This head of a plate washer holds eight pairs of steel needles at 9 mm pitch and joins each kind to one hose. Take the middle of the row of suction tips as datum. Suction needles are 1.4 mm tubes with 1.0 mm bore; dispensing needles, 1.1 mm with 0.6 mm bore, end 11 mm higher and 2.4 mm to the left. An arm's face lies 7.5 mm to the right; on it, 37 mm up and 36 mm to either side along the row, are studs with a 4 mm shank 1.7 mm long and a flange 7.5 x 1 mm. The head hangs there by its weight, lifts off by hand, and must stay guided when needles that miss push it up 11 mm. Hose barbs with M5 threads point left. It meets buffer and dilute bleach; 1,500 a year, and the shop's moulds have no moving cores.

Long cross bores cannot be moulded without moving cores, so the head is milled from a PVC block, 15 x 84 x 24 mm. PVC stands bleach and takes the needles' glue.

Two 4.2 mm bores run its whole length, one for each kind of needle, with threads for plugs at both ends. The dispensing bore has six times the area of its eight needles together, so all wells fill nearly alike. The suction bore sits low and to the right, which leaves 0.7 mm of wall beside the dispensing needles that pass it.

Needles are glued into chamfered holes. The dispensing ones stop on a shoulder; the suction ones end short of theirs, so that a jig can level the tips.

Two T-slots in the right face, open below, take the studs 19 mm above the underside. After an 11 mm rise the studs still sit 8 mm inside. One slot is 4.2 mm wide and sets the head along the row; the other, 4.8 mm, allows for pitch error.

CAD program (FreeCAD, mm):

```python
"""Head 8-way. x = 0 is its left face, y = 0 its middle, with the front toward -y, and z = 0 its underside.
The middle of the row of suction tips lies at (7.5, 0, -18)."""

import FreeCAD as App
import Part
from FreeCAD import Vector

WELL_PITCH = 9
HEAD_W = 15
HEAD_H = 24
HEAD_END = {8: 10.5, 12: 9}
HEAD_EDGE = 0.4
SUCTION = {"x": 7.5, "tube": (1.4, 1.0), "held": 4.2, "throat": 1.0, "bore": (8.5, 7), "barb": 18}
DISPENSE = {"x": 5.1, "tube": (1.1, 0.6), "held": 10.3, "throat": 0.9, "bore": (6.2, 13.3), "barb": -18}
HEAD_BORE, PLUG_L, NEEDLE_GLUE, NEEDLE_LEAD, THROAT_L = 4.2, 4, 0.05, 0.3, 1.6
HANGER_GAP = 72
HANGER_Z = 19
HANGER = (4, 1.7)
T_SLOT_WS, T_SLOT_LIP, T_SLOT_ROOM = (4.2, 4.8), 1.5, (8, 1.4)  # the front slot sets the head's place along the row
X, Y, Z = Vector(1, 0, 0), Vector(0, 1, 0), Vector(0, 0, 1)


def pair(middle, gap):
    return middle - gap / 2, middle + gap / 2


def needle_ys(ways):
    return [(k - (ways - 1) / 2) * WELL_PITCH for k in range(ways)]


def head_length(ways):
    return (ways - 1) * WELL_PITCH + 2 * HEAD_END[ways]


def t_slot(y, width, top, x0, x1):
    """A slot with a round top, open at the underside, between two x."""
    r = width / 2
    bottom = top - HEAD_H - 6
    a, b = Vector(x0, y - r, bottom), Vector(x0, y + r, bottom)
    c, d = Vector(x0, y + r, top - r), Vector(x0, y - r, top - r)
    wire = Part.Wire([
        Part.LineSegment(a, b).toShape(),
        Part.LineSegment(b, c).toShape(),
        Part.Arc(c, Vector(x0, y, top), d).toShape(),
        Part.LineSegment(d, a).toShape(),
    ])
    return Part.Face(wire).extrude(Vector(x1 - x0, 0, 0))


ways = 8

half = head_length(ways) / 2
head = Part.makeBox(HEAD_W, 2 * half, HEAD_H, Vector(0, -half, 0))
head = head.makeChamfer(HEAD_EDGE, [e for e in head.Edges if abs(e.CenterOfMass.z - HEAD_H / 2) > 1])

cuts = []
for row in (SUCTION, DISPENSE):
    x, z = row["bore"]
    plug = PLUG_L + 1.2
    cuts.append(Part.makeCylinder(HEAD_BORE / 2, 2 * half, Vector(x, -half, z), Y))
    cuts.append(Part.makeCylinder(2.5, plug, Vector(x, -half, z), Y))
    cuts.append(Part.makeCylinder(2.5, plug, Vector(x, half - plug, z), Y))

    barb = Vector(0, row["barb"], z)
    cuts.append(Part.makeCylinder(HEAD_BORE / 2, x, barb, X))
    cuts.append(Part.makeCylinder(2.5, 4.6, barb, X))

    r = (row["tube"][0] + NEEDLE_GLUE) / 2
    for y in needle_ys(ways):  # each needle is glued from the chamfer; the dispensing ones stop on the shoulder
        tip = Vector(row["x"], y, 0)
        cuts.append(Part.makeCylinder(r, row["held"], tip, Z))
        cuts.append(Part.makeCylinder(row["throat"] / 2, row["held"] + THROAT_L, tip, Z))
        cuts.append(Part.makeCone(r + NEEDLE_LEAD, r, NEEDLE_LEAD, tip, Z))

lip = HEAD_W - T_SLOT_LIP
for y, width in zip(pair(0, HANGER_GAP), T_SLOT_WS):
    cuts.append(t_slot(y, width, HANGER_Z + HANGER[0] / 2, lip, HEAD_W))
    cuts.append(t_slot(y, T_SLOT_ROOM[0], HANGER_Z + T_SLOT_ROOM[0] / 2, lip - T_SLOT_ROOM[1], lip))

for tool in cuts:
    head = head.cut(tool)

result = head.removeSplitter()
Part.show(result)
```
